The moving part of a small needle valve, turned by a knob, opens and shuts a vacuum or nitrogen line that may also carry water vapour. Heights count from the rear of the panel, positive towards the user.

The brass body has an M8 x 1 thread from -10 to 4 mm, a 7 mm bore below it, and a seat at -27 mm, which is the sharp rim of a 4 mm hole. At 4 mm lies a packing washer with a 6.1 mm bore, followed by packing made for a 6 mm stem. The knob has a 5 mm square socket from 15.5 to 20 mm and is held by an M3 screw that reaches down to 13.5 mm.

Fully open, the flow should be limited by the 4 mm hole, not by the stem, and the stem mustn't unscrew out of the body. Three turns at most. 1,600 a year, two per oven.

Wet gas and a brass thread suggest stainless steel; 303 cuts well on a lathe. Cone and thread are turned in one chucking, so the cone meets the seat squarely all round.

The needle is 5 mm thick with a 60° cone, cut blunt at 2.5 mm. Three turns of 1 mm pitch lift it by 3 mm. The gap at the rim is then π × (2 + 1.25) × 1.86 = 19 mm², more than the hole's 12.6.

The M8 thread runs from -8 to 1 mm. After 3 mm of lift its shoulder meets the packing washer, which is the stop, and all 9 mm stay engaged over the whole travel.

Through the packing the stem is a smooth 5.96 mm. Its last 5 mm are milled to a 4.9 mm square for the knob, and the end is tapped M3, 8 mm deep, for its screw.

CAD program (build123d, mm):

```python
"""Valve stem. Drawn shut. Fully open, the thread's shoulder meets the packing washer"""

import math
from build123d import *

UP = (0, 0, 1)
FRONT = (0, -1, 0)
BACK = (0, 1, 0)
LEFT = (-1, 0, 0)
RIGHT = (1, 0, 0)
PITCH = {3: 0.5, 4: 0.7, 5: 0.8, 6: 1}  # ISO 261, coarse
POINT_ANGLE, MOUTH = 140, 0.3  # a drill's point, and the chamfer at the mouth of a thread
KNOB_AT = 15.5
KNOB_SQUARE = 5
PACKING_FLOOR = 4
STEM_D = 6
STEM_THREAD = 8
STEM_TOP = 20
STEM_FLATS = KNOB_SQUARE - 0.1
VALVE_LIFT = 3
STEM_SCREW = (-8, PACKING_FLOOR - VALVE_LIFT)
STEM_TAPPED = 8
STEM_DRILLED = 10
SEAT_AT, SEAT_D, NEEDLE_D = -27, 4, 5  # a cone of 60 degrees shuts on the rim of a reamed hole
CONE = math.tan(math.radians(60))
STEM_FLATS_AT = KNOB_AT - 0.5
SEAT_APEX = SEAT_AT - CONE * SEAT_D / 2
NEEDLE_TIP = (1.25, SEAT_APEX + CONE * 1.25)


def at(x, y, z, way=UP, turn=0):
    """The place whose z points along way, turned about it; on upright faces its y points up."""
    across = {BACK: LEFT, RIGHT: BACK, LEFT: FRONT}.get(way, RIGHT)
    return Location(Plane((x, y, z), x_dir=across, z_dir=way)) * Rot(0, 0, turn)


def across(axis, offset):
    """The sketch plane square to an axis; its coordinates are the other two, in the order x, y, z."""
    return {"x": Plane.YZ.offset(offset), "y": Plane.XZ.offset(-offset), "z": Plane.XY.offset(offset)}[axis]


def outline(plane, points):
    """A polygon of (u, v) corners; a third number rounds that corner."""
    with BuildSketch(plane) as sketch:
        Polygon(*[p[:2] for p in points], align=None)
        for u, v, radius in (p for p in points if len(p) == 3):
            fillet(sketch.vertices().sort_by_distance((u, v, 0))[0], radius)
    return sketch.sketch


def rounds(axis, d, centres, start, end, mode=Mode.ADD):
    with BuildSketch(across(axis, start)) as sketch:
        with Locations(*centres):
            Circle(d / 2)
    extrude(sketch.sketch, end - start, dir={"x": RIGHT, "y": BACK, "z": UP}[axis], mode=mode)


def rod(d, start, end):
    rounds("z", d, [(0, 0)], start, end)


def turned(*points, mode=Mode.ADD):
    """Revolves (radius, z) corners about z."""
    revolve(outline(Plane.XZ, points), Axis.Z, mode=mode)


def drill_point(d):
    return d / 2 / math.tan(math.radians(POINT_ANGLE / 2))


def tapped_hole(place, d, core, tapped, drilled):
    """A blind thread with a chamfered mouth; the place's z looks out of the face."""
    with BuildPart() as hole:
        turned((0, 0), (d / 2 + MOUTH, 0), (d / 2, -MOUTH), (d / 2, -tapped), (core / 2, -tapped), (core / 2, -drilled), (0, -drilled - drill_point(core)))
    add(place * hole.part, mode=Mode.SUBTRACT)


def rims(part, *circles):
    """The round edges about z, each given by its diameter and height."""
    return [e for e in part.edges().filter_by(GeomType.CIRCLE) if any(abs(2 * e.radius - d) + (e.arc_center - (0, 0, z)).length < 1e-3 for d, z in circles)]


with BuildPart() as part:
    turned((0, NEEDLE_TIP[1]), NEEDLE_TIP, (NEEDLE_D / 2, SEAT_APEX + CONE * NEEDLE_D / 2), (NEEDLE_D / 2, 0), (0, 0))
    rod(STEM_THREAD, *STEM_SCREW)
    rod(STEM_D - 0.04, STEM_SCREW[1], STEM_TOP)
    chamfer(rims(part, *[(STEM_THREAD, z) for z in STEM_SCREW]), 0.6)
    chamfer(rims(part, (STEM_D - 0.04, STEM_TOP)), MOUTH)
    with BuildSketch(across("z", STEM_FLATS_AT)):
        Circle(STEM_D)
        Rectangle(STEM_FLATS, STEM_FLATS, mode=Mode.SUBTRACT)
    extrude(amount=STEM_TOP - STEM_FLATS_AT, mode=Mode.SUBTRACT)
    tapped_hole(at(0, 0, STEM_TOP), 3, 3 - PITCH[3], STEM_TAPPED, STEM_DRILLED)

result = part.part
```
